- Carries a tug's drive module below, and its coupling and electrics above. 120 a year.
- Datum: centreline x = 0, y forward, module axis at (0, 90).
- Side plates: inner faces x = ±194, 12 thick, with slots 30.3 x 10.3 centred at y = -40 and 190.
- End walls welded below, outer faces at y = -100 and 280.
- Module seat below: 50 spigot, 4 high; four M10 at (±57, 60 and 120), screwed from above, heads flush; 8 dowel at (0, 26); 3 mm sensor lead rising at (0, 120).
- Above, M8 studs 9 long: (±114, -69 and 153), (0, 49). The last stands over the seat.
- M5: (±181, -6 and 140), (±20, 168), (±67, 7 and 24), (±12, -82). M4: (70, -25 and -79).
- Loads: module 788 N up, 640 N thrust 180 below; 610 N rearward, 133 above the deck, through the four outer studs.

Module and coupling both load this plate, so I make it one flat piece of 10 mm S235, laser-cut, then drilled and tapped in a jig.

The threads set the thickness. The 9 mm studs stay inside the plate, so the one at (0, 49) can't touch the seat below. Strength follows: 788 N in the middle of a 388 mm span gives 76 N m, and the section through the bore, about 300 x 10 mm, sees 15 MPa. Thrust adds 640 x 0.18 = 115 N m, half of it on each side of the seat, or about 10 MPa. The 610 N pull tips the studs with 81 N m, or at most about 183 N of tension in each of two, which M8 threads carry.

A 50.3 mm bore centres the seat's spigot, and an 8.2 mm hole takes the dowel that clocks it. The sensor lead's slot, 10 mm wide, opens into that bore. The M10 holes are countersunk to bring the heads flush. Four tabs locate the deck in the side plates for welding.

CAD program (build123d, mm):

```python
"""Deck."""

from build123d import *

def grid(xs, ys):
    return [(x, y) for y in ys for x in xs]


def both(size):
    return (size, -size)


CLEAR = {3: 3.4, 4: 4.5, 5: 5.5, 6: 6.6, 8: 9, 10: 11}  # ISO 273 medium
SINK = 2.24  # head of ISO 10642, in diameters
DECK_STUD = 8
PLATE_Y = 42
PLATE_SCREWS = grid(both(114), both(111))
INSIDE = 194
DECK_T = 10
DECK_FRONT = 280
BULKHEAD_Y = -100
TAB_L = 30
TAB_OUT = 10
TAB_PLAY = 0.3
DECK_TABS = (-40, 190)
SWIVEL_Y = 90
SEAT_SPIGOT = (50, 4)
SEAT_BOLTS = grid(both(57), both(30))  # clear of the pin unit and the electrical plate, so that the module comes out alone
SEAT_DOWEL, SEAT_DOWEL_D = (0, -64), 8
ANGLE_LEAD = (0, 30)
ANGLE_LEAD_D = 6
PIN_Y = 49
STAND_SCREWS = grid(both(67), (7, 24))
TRAY_SCREWS = grid(both(181), (-6, 140)) + grid(both(20), (168,))
PIN_DRIVER_AT = (70, -52)
PIN_DRIVER_EAR = 27
STRAP_SCREWS = grid(both(12), (BULKHEAD_Y + 18,))
HIGH = (Align.CENTER, Align.CENTER, Align.MAX)


def holes(plane, places, d, depth):
    """Holes from a plane against its normal."""
    with Locations(*[plane.location * Pos(p) for p in places]):
        Cylinder(d / 2, depth, align=HIGH, mode=Mode.SUBTRACT)


def sunk_holes(plane, places, size, depth):
    """Clearance holes for ISO 10642 screws."""
    with Locations(*[plane.location * Pos(p) for p in places]):
        CounterSinkHole(CLEAR[size] / 2, SINK * size / 2, depth, 90)


def tabs(places, *sides):
    """In a sketch: the tabs of a plate that stands between the side plates."""
    with Locations(*grid([s * INSIDE for s in sides or both(1)], places)):
        Rectangle(2 * TAB_OUT, TAB_L)


def ears(at, ear):
    return [(at[0], at[1] + y) for y in both(ear)]


def level(z):
    return Plane.XY.offset(z)


PILLARS = [(x, PLATE_Y + y) for x, y in PLATE_SCREWS]
DECK_BOLTS = [(x, SWIVEL_Y + y) for x, y in SEAT_BOLTS]
DECK_TAPS = {DECK_STUD: PILLARS + [(0, PIN_Y)], 5: TRAY_SCREWS + STAND_SCREWS + STRAP_SCREWS, 4: ears(PIN_DRIVER_AT, PIN_DRIVER_EAR)}
DECK_DOWEL, DECK_DOWEL_D = (SEAT_DOWEL[0], SWIVEL_Y + SEAT_DOWEL[1]), SEAT_DOWEL_D + 0.2

with BuildPart() as deck:
    with BuildSketch():
        with Locations((0, BULKHEAD_Y)):
            Rectangle(2 * INSIDE, DECK_FRONT - BULKHEAD_Y, align=(Align.CENTER, Align.MIN))
        tabs(DECK_TABS)
        with Locations((0, SWIVEL_Y)):
            Circle((SEAT_SPIGOT[0] + TAB_PLAY) / 2, mode=Mode.SUBTRACT)  # centres the fixed seat
            with Locations(ANGLE_LEAD):
                SlotCenterToCenter(ANGLE_LEAD_D, DECK_T, rotation=90, mode=Mode.SUBTRACT)  # for the steering encoder's lead
    extrude(amount=DECK_T)
    sunk_holes(level(DECK_T), DECK_BOLTS, 10, DECK_T)
    holes(level(DECK_T), [DECK_DOWEL], DECK_DOWEL_D, DECK_T)
    for size, places in DECK_TAPS.items():
        holes(level(DECK_T), places, size, DECK_T)

result = deck.part
```
